Two road wheels of a tracked carrier share a rocking beam. Design the pin on which that beam rocks at the end of a suspension arm.

The arm is an 8 mm plate with a reamed 14 mm hole and 17 mm of free depth behind it. From its outer face, the beam's tube reaches from 11 to 123 mm. A flanged bush of 16 mm bore sits in each end, and their flanges, 1 mm each, take up the space from 10 to 124 mm. Leave 0.2 mm of end play.

The track's load acts 65 mm out and reaches 1.2 kN at full bump. The beam rocks through up to 40 degrees and must come off outward for wheel repairs. A rubber cap with 6.8 mm of depth beyond the tube closes the outer end. At the inner end a 24 x 1.5 mm O-ring lies round the bush's flange and seals between the tube and the pin's collar. Wet and muddy; greased inside. Four on each machine, 400 a year.

The long reach decides this pin. Its collar is 9.8 mm thick, which brings the shoulder close to the first bush and shortens the lever on the journal to 55 mm. There 1.2 kN gives 66 N m, and in a 15.96 mm journal (399 mm³) that is 166 MPa. Mild steel would have little left for a harder knock, so I use quenched and tempered 42CrMo4.

At the plate the moment is 78 N m. The collar, 27 mm across flats, needs 78 / 0.0135 = 5.8 kN of clamp to stay seated, which an M12 nut gives. Its outer face is just as wide as the O-ring, 24 + 2 x 1.5 = 27 mm. A 13.96 mm shank, 6 mm long, fits the reamed hole.

The journal is one diameter for both bushes, turned from hexagon bar in the same setting as the collar's face. A circlip groove begins at 124 mm, and the pin ends at 128 mm, inside the cap. It is zinc-plated.

The model, in CadQuery:

```python
"""Bogie pin."""

import math

import cadquery as cq

TRACK_X = 320
WHEEL_W = 88
WHEEL_X = TRACK_X - WHEEL_W / 2
ARM_X = 247
ARM_T = 8
FACE_X = ARM_X + ARM_T  # the arm's outer face, from the machine's middle; the pin's collar stands on it, at z = 0
BOGIE_T = 5
BOGIE_GAP = 2
TUBE_PROUD = (3, 7)
BOGIE_XS = (WHEEL_X - BOGIE_GAP - BOGIE_T, WHEEL_X + WHEEL_W + BOGIE_GAP)
TUBE_X, TUBE_L = BOGIE_XS[0] - TUBE_PROUD[0], BOGIE_XS[1] - BOGIE_XS[0] + BOGIE_T + sum(TUBE_PROUD)
BOGIE_BUSH = (16, 18, 12, 24, 1)
RUN, END_PLAY = 0.04, 0.2
PITCH = {3: 0.5, 4: 0.7, 5: 0.8, 6: 1, 8: 1.25, 10: 1.5, 12: 1.75, 16: 2}
PIN_HOLE = 14
SHANK_L = 6
BOGIE_CLIP_X = TUBE_X + TUBE_L + BOGIE_BUSH[4]
STUD_L = 24


def relief(d):
    """Diameter and width of the undercut behind a thread."""
    return round(d - 1.4 * PITCH[d], 1), 2 * PITCH[d]


af = 27
collar = TUBE_X - BOGIE_BUSH[4] - END_PLAY - FACE_X
stud = 12
shank = PIN_HOLE - RUN
journal, end = BOGIE_BUSH[0] - RUN, BOGIE_CLIP_X + 4 - FACE_X
clip = (15.2, BOGIE_CLIP_X - FACE_X, 1.1)

corner = 0.6 * af
bevel = (corner - af / 2) / 2
neck_d, neck_w = relief(stud)
grooves = [clip, (neck_d, -SHANK_L - neck_w, neck_w)]  # (diameter, from, width)

# The pin's outline from the stud's tip to the far end, as (radius, z)
profile = [
    (0, -STUD_L),
    (stud / 2 - 1.3, -STUD_L),
    (stud / 2, 1.3 - STUD_L),
    (stud / 2, -SHANK_L),
    (shank / 2 - 0.5, -SHANK_L),
    (shank / 2, 0.5 - SHANK_L),
    (shank / 2, 0),
    (af / 2, 0),
    (corner, bevel),
    (corner, collar - bevel),
    (af / 2, collar),
    (journal / 2, collar),
    (journal / 2, end - 0.5),
    (journal / 2 - 0.5, end),
    (0, end),
]

hexagon = cq.Workplane("XY").polygon(6, af / math.cos(math.pi / 6)).extrude(WHEEL_W * 2, both=True)
body = cq.Workplane("XZ").polyline(profile).close().revolve(360, (0, 0), (0, 1)).intersect(hexagon)

for d, start, width in grooves:
    ring = cq.Workplane("XY", origin=(0, 0, start)).circle(af).circle(d / 2).extrude(width)
    body = body.cut(ring)

result = body
```
